This is the rear half of a small camera housing, and it carries the whole housing on its tilt axis through 90 degrees up and down. From that axis, with x to the left: the front half, a drum of 11.3 mm radius and 19.6 mm width, joins 2.5 mm ahead, where the back of a 9.4 mm square camera board also lies; the left bearing is a 4.5 mm bore from x 10.4 to 13, the right one a 3.1 mm bore from x -11.7 to its closed end at -12.82, and a drive gear with a 4.36 mm bore and flats 3.26 mm apart sits from x -10.1 to -11.5 and brings up to 18 mN m. A foam washer 1.2 mm thick is glued to this half round the left trunnion; squeezed by a third against the face round the left bearing, it takes up the end float and pushes the housing to the right with 1 N. A 0.8 mm camera lead leaves through the left bearing, a servo stands 11.56 mm behind the axis, two 1.4 x 4 mm screws with 2.7 mm heads enter from behind at 6.3 mm left, 4.6 mm down and the opposite corner, and 100,000 are needed a year.

With the seam 2.5 mm ahead of the axis, both trunnions lie wholly on this half, so no joint runs through a bearing. ABS is moulded with them in one piece.

The left trunnion is 4.4 mm thick and has a 1.6 mm slot open to the front. The camera's lead is laid in sideways, plug and all. On the right a 4.4 mm stub with flats 3.3 mm apart takes the gear with 0.04 mm of press, and a 3 mm journal follows it, thin enough for the gear to slide over. At 18 mN m each flat carries about 9 N, which is light for ABS.

Both bearings have 0.1 mm of play. The journal's end stops 0.02 mm short of its seat and takes the foam washer's side thrust of 1 N.

Two wells sink the screw heads from behind. Their front ends reach the seam and overlap two corners of the camera's board, so the same screws clamp it. The shell is about 1.25 mm thick and thins to 0.97 mm at the top and bottom of the seam.

CAD program (CadQuery, mm):

```python
"""Pod rear."""

import math
import cadquery as cq

WALL = 1.2
POD_R = 11.3
POD_X = 9.8
POD_EDGE_R = 2.3
POD_CROWN = 0.3
POD_SEAM = 2.5  # ahead of the axis
POD_HUB_X = 10.1
POD_HUB_D = 6.6
TRUNNION_D, TRUNNION_X, TRUNNION_FLATS, TRUNNION_SLOT = 4.4, 12, 3.3, 1.6
JOURNAL_D = 3
JOURNAL_X = 12.8
POD_SCREWS, POD_SCREW_SEAT = [(6.3, -4.6), (-6.3, 4.6)], 0.9  # x and z; ahead of the axis
GEAR_W = 1.4
CLEAR_D = 1.6
BOSS_D = 3
HEAD_D = 2.7


def block(x0, x1, z0, z1, tip_y, root_y, r, angle=0.5):
    """A rib or pad of that size at its tip, drafted out toward its root."""
    depth = root_y - tip_y
    grow = depth * math.tan(math.radians(angle))
    return (
        cq.Workplane("XZ", origin=((x0 + x1) / 2, root_y, (z0 + z1) / 2))
        .sketch()
        .rect(abs(x1 - x0) + 2 * grow, abs(z1 - z0) + 2 * grow)
        .vertices()
        .fillet(r + grow)
        .finalize()
        .extrude(depth, taper=angle)
    )


def rod_x(d, x0, x1):
    return cq.Workplane("YZ", origin=(min(x0, x1), 0, 0)).circle(d / 2).extrude(abs(x1 - x0))


def drum_section(inset):
    """Half of the pod's section: crowned round its rim and slightly coned at its sides."""
    r, x = POD_R - inset, POD_X - inset
    return (
        cq.Sketch()
        .arc((x - 0.3, r - POD_CROWN), (0.0, r), (0.3 - x, r - POD_CROWN))
        .segment((0.3 - x, r - POD_CROWN), (-x, 0.0))
        .segment((-x, 0.0), (x, 0.0))
        .segment((x, 0.0), (x - 0.3, r - POD_CROWN))
        .assemble()
        .vertices(">Y")
        .fillet(POD_EDGE_R - inset)
        .reset()
    )


def pod_drum():
    drum = cq.Workplane("XZ").placeSketch(drum_section(0)).revolve(360, (0, 0, 0), (1, 0, 0))
    # the gear's shoulder
    shoulder = (
        cq.Workplane("XZ")
        .polyline([(-POD_HUB_X, 0), (0, 0), (0, POD_HUB_D / 2), (0.5 - POD_X, POD_HUB_D / 2), (-POD_HUB_X, POD_HUB_D / 2 - 0.9)])
        .close()
        .revolve(360, (0, 0, 0), (1, 0, 0))
    )
    return drum.union(shoulder)


def pod_rear_room(wall):
    section = drum_section(wall)
    front = cq.Workplane("XZ").placeSketch(section).extrude(POD_SEAM + 1).mirror("XY", union=True)
    back = cq.Workplane("XZ").placeSketch(section).revolve(180, (0, 0, 0), (-1, 0, 0))
    return back.union(front)


def trunnion_slot():
    """The camera's lead is laid in here."""
    tip_y, root_y = 0.7, -POD_SEAM - 1
    tip = TRUNNION_SLOT / 2
    root = tip + (tip_y - root_y) * math.tan(math.radians(1))
    return (
        cq.Workplane("YZ", origin=(POD_X - 3, 0, 0))
        .polyline([(tip_y, -tip), (tip_y, tip), (root_y, root), (root_y, -root)])
        .close()
        .extrude(TRUNNION_X + 1 - (POD_X - 3))
    )


room = pod_rear_room(WALL + 0.05)
for x, z in POD_SCREWS:  # screw wells, whose ends also hold the camera's board
    room = room.cut(
        block(x - math.copysign(2.35, x), math.copysign(POD_R + 2, x), z - 2.35, z + 2.35, -POD_SEAM - 2, POD_R + 1, 2.3)
    )

flats = (
    cq.Workplane("YZ", origin=(-POD_HUB_X - GEAR_W, 0, 0))
    .circle(TRUNNION_D / 2)
    .extrude(3)
    .intersect(
        cq.Workplane("YZ", origin=(-POD_HUB_X - GEAR_W, 0, 0)).rect(TRUNNION_FLATS, 2 * TRUNNION_D).extrude(3)
    )
)

rear = (
    pod_drum()
    .union(rod_x(TRUNNION_D, 0, TRUNNION_X))
    .union(flats)
    .union(rod_x(JOURNAL_D, 0, -JOURNAL_X))
    .faces("<X or >X")
    .edges()
    .chamfer(0.2)
)
rear = (
    rear.cut(cq.Workplane("XZ", origin=(0, -POD_SEAM, 0)).rect(4 * POD_R, 4 * POD_R).extrude(POD_R))
    .cut(room)
    .cut(trunnion_slot())
)
for x, z in POD_SCREWS:
    well = (
        cq.Workplane("XY", origin=(x, 0, z))
        .polyline([
            (0, POD_R),
            (HEAD_D / 2 + 0.2, POD_R),
            (HEAD_D / 2 + 0.08, -POD_SCREW_SEAT),
            (CLEAR_D / 2, -POD_SCREW_SEAT),
            (CLEAR_D / 2, 0.5 - POD_SEAM),
            (BOSS_D / 2 - 0.1, 0.5 - POD_SEAM),
            (BOSS_D / 2, -POD_SEAM - 0.5),
            (0, -POD_SEAM - 0.5),
        ])
        .close()
        .revolve(360, (0, 0, 0), (0, 1, 0))
    )
    rear = rear.cut(well)

result = rear
```
